We need a holder for the battery of a small mining robot. The pack is 260 x 125 mm, 90 mm high, and weighs 4.9 kg. It comes out by hand between runs.

The holder rests on two cross tubes of the aluminium chassis, each 50.8 mm wide with a flat top. Their centrelines are 100 mm apart, and the pack's long side lies along them, centred between the two. The chassis rails leave 349 mm along the tubes. A 25 mm webbing strap goes round holder and pack midway between the tubes and keeps the pack down; the holder must stop it sliding. Allow for 3 g bumps, which is 144 N sideways. Fine dust gets everywhere. One a year.

The strap takes the upward load, so the holder only needs a floor and a low rim. I fold a pan from 1.5 mm 5052 sheet, which bends without cracking and welds to the aluminium tubes. For a single piece, laser cutting and a brake need no tool.

Inside it measures 264 x 129 mm, 2 mm clear of the pack on each side. The inside bend radius is 1.5 mm, so the pack sits flat on the floor and not on the bends. The rim is 26 mm high, which holds 144 N sideways and leaves most of the 90 mm pack free to grip.

The pan is 132 mm wide outside, so it overlaps each cross tube by 41 mm, enough for welds. The strap passes under it through the 49 mm gap between the tubes. The corners are relieved where the bends meet. The cut edges are brushed round, as hands reach in at every battery change.

The model, in FreeCAD:

```python
"""Battery tray."""

import math

import FreeCAD as App
import Part
from FreeCAD import Vector

SHEET = 1.5
BATTERY = (260, 125, 90)
TRAY_H = 26


def channel(width, height, t):
    """A U of sheet, bent at a radius of one thickness."""
    w = width / 2
    bend = 2 * t
    a = w - bend
    s = math.sqrt(0.5)

    def line(x1, z1, x2, z2):
        return Part.LineSegment(Vector(x1, 0, z1), Vector(x2, 0, z2)).toShape()

    def corner(side, r):
        return Part.Arc(
            Vector(side * a, 0, bend - r),
            Vector(side * (a + r * s), 0, bend - r * s),
            Vector(side * (a + r), 0, bend),
        ).toShape()

    edges = [
        line(-a, 0, a, 0),
        corner(1, bend),
        line(w, bend, w, height),
        line(w, height, w - t, height),
        line(w - t, height, w - t, bend),
        corner(1, t),
        line(a, t, -a, t),
        corner(-1, t),
        line(-w + t, bend, -w + t, height),
        line(-w + t, height, -w, height),
        line(-w, height, -w, bend),
        corner(-1, bend),
    ]
    return Part.Face(Part.Wire(edges))


length = BATTERY[0] + 4 * SHEET + 1
width = BATTERY[1] + 4 * SHEET + 1
depth = TRAY_H
t = SHEET

bend = 2 * t
half_y = width / 2 - bend - 1
half_x = length / 2 - bend - 1

pan = channel(length, depth, t).translated(Vector(0, -half_y, 0)).extrude(Vector(0, 2 * half_y, 0))
sides = channel(width, depth, t).rotated(Vector(0, 0, 0), Vector(0, 0, 1), 90)
sides = sides.translated(Vector(-half_x, 0, 0)).extrude(Vector(2 * half_x, 0, 0))

walls = []
wall_y = width - bend - 1
wall_x = length - bend - 1
wall_h = depth - bend - 1
for x in (-length / 2, length / 2 - t):
    walls.append(Part.makeBox(t, wall_y, wall_h, Vector(x, -wall_y / 2, bend + 1)))
for y in (-width / 2, width / 2 - t):
    walls.append(Part.makeBox(wall_x, t, wall_h, Vector(-wall_x / 2, y, bend + 1)))

result = pan.multiFuse([sides] + walls).removeSplitter()
Part.show(result)
```
